This is the last piece of a robot arm, to which users bolt their grippers, often changing them. On its inner side it meets a reducer's output, 56 mm across, with eight M4 threads on a 48 mm circle. On the same circle, midway between two threads, the output has a 5 mm hole for the head of a diamond pin, whose 4 mm shank is pressed into this piece. The output stands 5 mm out of the reducer's case, which is 63 mm across there and does not turn with it. On its outer side it offers the ISO 9409-1-40-4-M6 pattern: four M6 on a 40 mm circle, a 25 mm centring recess and a 6 mm pin hole on the same circle, midway between two threads. Tools centre in the recess. It carries 6 kg and up to 34 N m about its axis, in coolant spray. The tool face lies 18.5 mm beyond the output's face, and 400 are needed a year.

Threads that users open and close for years decide the material: steel C45, blackened against spray. It is a round piece, so it is turned, and the holes follow in one set-up.

The M4 screws must go in from the tool side. Their counterbores on the 48 mm circle reach out to 55.5 mm, so the outside is 63 and not the standard's 50 mm step. Tools centre in the 25 mm recess, which is 6 mm deep. Turned by 22.5° from the M6 threads, the counterbores leave 2.7 mm of steel beside them. The screw heads end 1.5 mm below the face.

At 4 kN each the eight screws hold 8 × 4 × 0.12 × 24 = 92 N m by friction, against 34. A rim 4.5 mm high reaches over the output and centres the flange on it, and a 4 mm pin hole fixes its angle. A notch in the outer edge of the tool face marks zero.

CAD program (CadQuery, mm):

```python
"""Tool flange. The origin is the centre of the robot's wrist, on the flange's axis: the output's face lies at z = -106.5, and the tool face looks down at z = -125."""

import math
import cadquery as cq

PITCH = {3: 0.5, 4: 0.7, 5: 0.8, 6: 1, 8: 1.25, 10: 1.5, 12: 1.75}
CLEARANCE = {3: 3.4, 4: 4.5, 5: 5.5, 6: 6.6, 8: 9, 10: 11, 12: 13.5}
HEAD = {3: 5.5, 4: 7, 5: 8.5, 6: 10, 8: 13, 10: 16, 12: 18}  # ISO 4762
LEAD = 0.6  # lead-in chamfer of seats and spigots


def polar(radius, angle):
    return radius * math.cos(math.radians(angle)), radius * math.sin(math.radians(angle))


J6_OUTPUT_D, J6_OUTPUT = 56, -106.5
TOOL_D, TOOL_TOP, TOOL_FACE = 63, -102, -125
TOOL_RECESS, TOOL_RECESS_DEPTH, TOOL_PIN = 25, 6, 6  # holes and recess of ISO 9409-1-40-4-M6: tools centre in the 25 H7 recess
NOTCH_RADIUS, NOTCH_ANGLE, NOTCH_WIDTH, NOTCH_LENGTH = 32.5, 145, 6, 6
J6_BOLT, J6_BOLT_PCD, J6_BOLT_GRIP = 4, 48, 13
TOOL_BOLT, TOOL_BOLT_PCD, TOOL_BOLT_LENGTH = 6, 40, 10
TOOL_DOWEL_LENGTH = 14
J6_DOWEL = 4

thread_depth = TOOL_BOLT_LENGTH + math.ceil(1.5 * PITCH[TOOL_BOLT])
drilled_depth = thread_depth + 2 * PITCH[TOOL_BOLT]
thickness = J6_OUTPUT - TOOL_FACE

TOOL_FLANGE = [
    (0, TOOL_FACE + TOOL_RECESS_DEPTH),
    (TOOL_RECESS / 2, TOOL_FACE + TOOL_RECESS_DEPTH),
    (TOOL_RECESS / 2, TOOL_FACE + LEAD),
    (TOOL_RECESS / 2 + LEAD, TOOL_FACE),
    (TOOL_D / 2 - LEAD, TOOL_FACE),
    (TOOL_D / 2, TOOL_FACE + LEAD),
    (TOOL_D / 2, TOOL_TOP - LEAD),
    (TOOL_D / 2 - LEAD, TOOL_TOP),
    (J6_OUTPUT_D / 2 + LEAD, TOOL_TOP),
    (J6_OUTPUT_D / 2, TOOL_TOP - LEAD),
    (J6_OUTPUT_D / 2, J6_OUTPUT),
    (0, J6_OUTPUT),
]

flange = cq.Workplane("XZ").polyline(TOOL_FLANGE).close().revolve(360, (0, 0, 0), (0, 1, 0))

# All holes are cut upward from the tool face
tool_face = cq.Workplane("XY", origin=(0, 0, TOOL_FACE))

# Cap screws into the reducer's output, with their heads sunk in the tool face
j6_bolts = tool_face.polarArray(J6_BOLT_PCD / 2, 22.5, 360, 8)
flange = flange.cut(j6_bolts.circle(CLEARANCE[J6_BOLT] / 2).extrude(thickness))
flange = flange.cut(j6_bolts.circle((HEAD[J6_BOLT] + 0.5) / 2).extrude(thickness - J6_BOLT_GRIP))

# Threads for the tool
tool_bolts = tool_face.polarArray(TOOL_BOLT_PCD / 2, 0, 360, 4)
flange = flange.cut(tool_bolts.circle(TOOL_BOLT / 2).extrude(thread_depth))
flange = flange.cut(tool_bolts.circle((TOOL_BOLT - PITCH[TOOL_BOLT]) / 2).extrude(drilled_depth))

# Dowel holes
tool_dowel = tool_face.pushPoints([polar(TOOL_BOLT_PCD / 2, 45)]).circle(TOOL_PIN / 2).extrude(TOOL_DOWEL_LENGTH / 2 + 1)
j6_dowel = tool_face.pushPoints([polar(J6_BOLT_PCD / 2, 225)]).circle(J6_DOWEL / 2).extrude(thickness)
flange = flange.cut(tool_dowel).cut(j6_dowel)

# A round-ended notch in the rim
notch = (
    cq.Workplane("XY")
    .placeSketch(cq.Sketch().rect(4 * NOTCH_WIDTH, NOTCH_WIDTH).vertices().fillet(NOTCH_WIDTH / 2 - 0.01))
    .extrude(NOTCH_LENGTH + 1)
    .translate((NOTCH_RADIUS + 1.5 * NOTCH_WIDTH, 0, TOOL_FACE - 1))
    .rotate((0, 0, 0), (0, 0, 1), NOTCH_ANGLE)
)

result = flange.cut(notch)
```
